- Sits under a screw that clamps a quadcopter arm, spreads its force over a laminate plate, and serves as one of the craft's feet.
- Datum: the plate's underside, on the screw's axis.
- Screw: M3x14, countersunk at 90°, head 6.72 across, pulling with about 830 N.
- Its nut ends 12 above the datum; the screw's tip should finish flush there.
- Other screw heads nearby hang 1.65 below the plate and must stay off the ground.
- The plate's nearest edge is 5 from the axis.
- Grass, grit and wet.
- 4,000 a year.

The screw fixes the height. It is 14 long and its tip ends 12 above the plate's underside, so its head's face lies 2 below. A washer 2.5 thick sinks the head by 0.5, out of reach of the ground, and keeps the neighbouring heads 0.85 clear of it.

The diameter is 9.5, just inside the plate's edge. Less the 3.2 hole, that leaves 63 mm² on the laminate: 830 / 63 = 13 MPa. A bare button head, 5.7 across, would press with 47.

It is turned from aluminium 7075-T6 bar and black anodised against the wet. The countersink opens to 7.72 at the foot, which sinks the head. A 0.3 chamfer takes off the outer edge there.

CAD program (FreeCAD, mm):

```python
"""Load washer. Spreads an outer arm screw's load over the lower plate.

z = 0 is the foot, on the ground; the plate's underside, the brief's datum, is at z = WASHER_T.
"""

import FreeCAD as App
import Part
from FreeCAD import Vector

WASHER_T = 2.5  # the frame stands on its load washers and its bumper
M3_CLEAR = 3.2
SUNK_D = 6.72  # ISO 10642 M3, 90 degrees
WASHER_D, WASHER_CHAMFER, WASHER_SINK = 9.5, 0.3, 0.5  # the sunk head brings the outer screw's tip flush with its nut

washer = Part.makeCylinder(WASHER_D / 2, WASHER_T)
foot_edges = [e for e in washer.Edges if abs(e.CenterOfMass.z) < 1e-4]
washer = washer.makeChamfer(WASHER_CHAMFER, foot_edges)

# 90 degree countersink, open at the foot: its height equals its radius
sink_r = SUNK_D / 2 + WASHER_SINK
washer = washer.cut(Part.makeCone(sink_r, 0, sink_r))
washer = washer.cut(Part.makeCylinder(M3_CLEAR / 2, WASHER_T + 2, Vector(0, 0, -1)))

result = washer
Part.show(result)
```
